Flames and radiant heat can strike the steel deck of a firefighting robot, and the electrics lie right below it. This part keeps the deck's heat from them over the front of the hull. Measured from the water cannon's upright axis, x rearward, the free underside runs from x = -341 to 260 and 275 to each side.

A round seat of 160 diameter touches the deck on the axis. Around it a bridge lies 8 below the deck, with screw heads 3.3 high and 10.5 across at x = ±55, y = ±255. A plug's nut, 25 across its corners, sits at (115, 115). Mast nuts sit at x = 192 and 246, y = ±208, and a heat probe reaches 23 forward from the one at (192, -208); it must touch bare deck. All sizes are in mm; 25 are needed a year.

Silicone foam is good for only 230 C, so this is glass-fibre felt, good for 550 C. It is cut flat by laser, which suits 25 a year and so many openings, and is glued to the deck. The glue gets as hot as the deck, so it must be a silicate stove glue, on steel left free of paint. Common contact glue softens near 100 C and would drop the felt onto the electrics.

Only 8 mm are free over the bridge. Felt of 6 mm fills most of that and leaves 2 mm of air. The sheet is 597 x 544 mm, which keeps it 3 mm inside the opening at the front and sides and 1 mm short at the rear.

The hole for the seat is 164 mm across, 2 mm clear all round. The bridge's screw heads stand higher than the air gap, so each gets a 16 mm hole. The plug's nut has one of 36 mm. The mast nuts lie in 24 mm wide slots that run out at the rear edge. One slot is extended forward, so that the probe reads the deck and not the felt.

The model, in CadQuery:

```python
"""Deck lining."""

import cadquery as cq

STUD_Y = 208  # studs of the mast
MONITOR_PLUG_AT = (-125, 115)
LINING_T, LINING_X, LINING_Y = 6, (-578, 19), 272
BRACKET_PITCH = 110
BRACKET_SCREW_Y = 255
MONITOR_X = -240
FLANGE_D = 150
POST_X = 60
MAST_STUD_PITCH = 54
MAST_STUD_X = [POST_X - k * MAST_STUD_PITCH for k in range(3)]


def corners_of(x, y, centre=(0, 0)):
    return [(centre[0] + i * x / 2, centre[1] + j * y / 2) for i in (-1, 1) for j in (-1, 1)]


HEAT_PROBE_AT = (MAST_STUD_X[-1], -STUD_Y)


def panel(ends, half_width, radius):
    """A rounded rectangle between two values of x, to both sides of the robot's middle."""
    return (
        cq.Sketch()
        .push([(sum(ends) / 2, 0)])
        .rect(ends[1] - ends[0], 2 * half_width)
        .reset()
        .vertices()
        .fillet(radius)
    )


def make_deck_lining():
    """Glass-fibre felt, good for 550 C, that keeps the deck's heat from the electrics and the batteries.
    The water cannon's axis stands at x = -240; the upper face, at z = 6, is glued to the deck."""
    return (
        cq.Workplane("XY")
        .placeSketch(panel(LINING_X, LINING_Y, 10))
        .extrude(LINING_T)
        .faces(">Z")
        .workplane(origin=(0, 0, 0))
        .pushPoints([(MONITOR_X, 0)])
        .hole(FLANGE_D + 2 * 7)
        .pushPoints([MONITOR_PLUG_AT])
        .hole(2 * 18)
        .pushPoints(corners_of(BRACKET_PITCH, 2 * BRACKET_SCREW_Y, (MONITOR_X, 0)))
        .hole(2 * 8)
        .pushPoints([(MAST_STUD_X[1], side * STUD_Y) for side in (-1, 1)])
        .slot2D(2 * MAST_STUD_PITCH + 24, 24)
        .cutThruAll()
        .pushPoints([(HEAT_PROBE_AT[0] - 22, HEAT_PROBE_AT[1])])
        .slot2D(2 * 22 + 24, 24)
        .cutThruAll()
    )


result = make_deck_lining()
```
